- Upright top front of a process cabinet, framing two controllers and two buttons. It gets splashed and wiped.
- Origin: middle of the line where the front bends, outer face; x right, y up. The panel below has a square top edge and leans 10°, its top rearmost. Room: 480 wide, up to y 282.3.
- Posts: 25 behind the face; M6 screws at x ±215.5, y 41 and 241.3.
- Side panels: 12 thick, outer faces x ±240, starting 12.5 behind the face.
- Controllers: centred at x -38, y 54.3 and 182.3. Their fronts, 330 x 56, stand 10 behind the face; the middle 314 x 41 must stay free. Their frame-mounted cases are 328 wide, from 30 below centre to 32 above; two screw heads on top of each, from 23 behind the face, reach 34.4 above.
- Buttons, 22 mm, clamping 5 mm, ring nuts 29 across: power-on (175, 68.3), emergency stop (175, 215.3), rim 29. Allow 300 N on the latter.
- Yearly need: 60.

The controllers stand on the frame, so this panel only hides and seals their edges. It is routed from 25 mm polypropylene, the distance to the posts.

Each window is 324 x 46 mm. That leaves the working area free and laps over the controller's front by 3 mm at the sides and 5 above and below. Behind it a recess of 336 x 72 mm leaves 8 mm of panel in front and clears the case by at least 4 mm, and the screw heads on top of it by 1.6 mm.

With 10 mm in front, the lap would just touch the controller's front, with no play for the frame's errors and no seal, so splashes could seep in behind it to the electrics. Both recesses therefore go 2 mm deeper, and a strip of soft closed-cell foam, 6 mm wide and 3 mm thick, is stuck round each window from behind; the controller's front squeezes it to 2 mm. Common adhesives hold poorly on polypropylene, so the strip has one made for it.

The buttons clamp on 5 mm, so 40 mm pockets are cut from behind. A 300 N blow passes from the button's 29 mm rim to the pocket's edge: 300 x 5.5 / (π x 40) = 13 N mm per mm, or about 3 MPa, which polypropylene bears easily.

The lower edge is bevelled by 5°. The seam is 0.5 mm at the face, and the wedge-shaped gap behind it grows half as much as with a square edge.

CAD program (build123d, mm):

```python
"""Control panel."""

from math import cos, radians
from build123d import *

SIDES = (-1, 1)
DOWN = (Align.CENTER, Align.CENTER, Align.MAX)
CLEAR = {3: 3.4, 4: 4.5, 5: 5.5, 6: 6.6, 8: 9}
COUNTERBORE = {3: 6, 4: 8, 5: 10, 6: 13}
WIDTH = 480
HEIGHT = 1950
KNEE_Z = 547
TILT = 10
SLOPE_LENGTH = 1138
NECK_Z = KNEE_Z + SLOPE_LENGTH * cos(radians(TILT))
FRONT_T = 25
SIDE_T = 12
EDGE_R = 3
SEAM = 0.5
INNER_X = WIDTH / 2 - SIDE_T
HEAD_H = HEIGHT - NECK_Z
HEAD_SCREWS = (41, HEAD_H - 41)
PANEL_SINK = 8.5
TUBE = 25
POST_X = INNER_X - TUBE / 2
BUTTON_HOLE = 22.3
BUTTON_LAND = 5
BUTTON_POCKET = 40
HEAD_BUTTON_X, EMERGENCY_Z, POWER_ON_Z = 175, 1883, 1736
CONTROLLER_X, CONTROLLER_Z, CONTROLLER_WINDOW, CONTROLLER_RECESS, CONTROLLER_EDGE_R = -38, (1722, 1850), (324, 46, 6.5), 10, 4
BEZEL = (330, 56, 3)
CONTROLLER_FOAM = 2  # a foam strip, 6 wide and 3 thick, is stuck round each window from behind, and squeezed to this
CASE = (320, 250, 60)


def drill(places, d, depth):
    """Holes that go in against each place's z axis."""
    with Locations(*places):
        Cylinder(d / 2, depth, align=DOWN, mode=Mode.SUBTRACT)


def counterbore(places, size, depth, sink):
    drill(places, CLEAR[size], depth)
    drill(places, COUNTERBORE[size], sink)


def front_blank(low, high, screws):
    """A front panel with its face at z = 0: rounded side edges, and rebates behind them for the side panels."""
    half = WIDTH / 2
    with BuildSketch(Plane.XZ.offset(-high)) as section:
        Polygon((half, 0), (-half, 0), (-half, -SIDE_T), (SEAM - INNER_X, -SIDE_T), (SEAM - INNER_X, -FRONT_T),
                (INNER_X - SEAM, -FRONT_T), (INNER_X - SEAM, -SIDE_T), (half, -SIDE_T), align=None)
        fillet(section.vertices().group_by(Axis.Y)[-1], EDGE_R)
    extrude(section.sketch, high - low)
    counterbore([(s * POST_X, y, 0) for s in SIDES for y in screws], 6, FRONT_T, PANEL_SINK)


def button_seats(points):
    drill([(*p, 0) for p in points], BUTTON_HOLE, FRONT_T)
    drill([(*p, -BUTTON_LAND) for p in points], BUTTON_POCKET, FRONT_T)


middles = [(CONTROLLER_X, z - NECK_Z) for z in CONTROLLER_Z]
with BuildPart() as part:
    front_blank(-FRONT_T, HEAD_H, HEAD_SCREWS)
    split(bisect_by=Plane(Pos(0, SEAM) * Rot(-90 - TILT / 2, 0, 0)), keep=Keep.TOP)
    with BuildSketch(), Locations(*middles):
        RectangleRounded(*CONTROLLER_WINDOW)
    extrude(amount=-FRONT_T, mode=Mode.SUBTRACT)
    windows = part.faces().sort_by(Axis.Z)[-1].inner_wires().sort_by(SortBy.LENGTH)[-2:]
    fillet(windows.edges(), CONTROLLER_EDGE_R)
    with BuildSketch(Plane.XY.offset(CONTROLLER_FOAM - CONTROLLER_RECESS)), Locations(*middles):
        RectangleRounded(BEZEL[0] + 6, CASE[2] + 12, CONTROLLER_WINDOW[2])
    extrude(amount=-FRONT_T, mode=Mode.SUBTRACT)
    button_seats([(HEAD_BUTTON_X, z - NECK_Z) for z in (EMERGENCY_Z, POWER_ON_Z)])

result = part.part
```
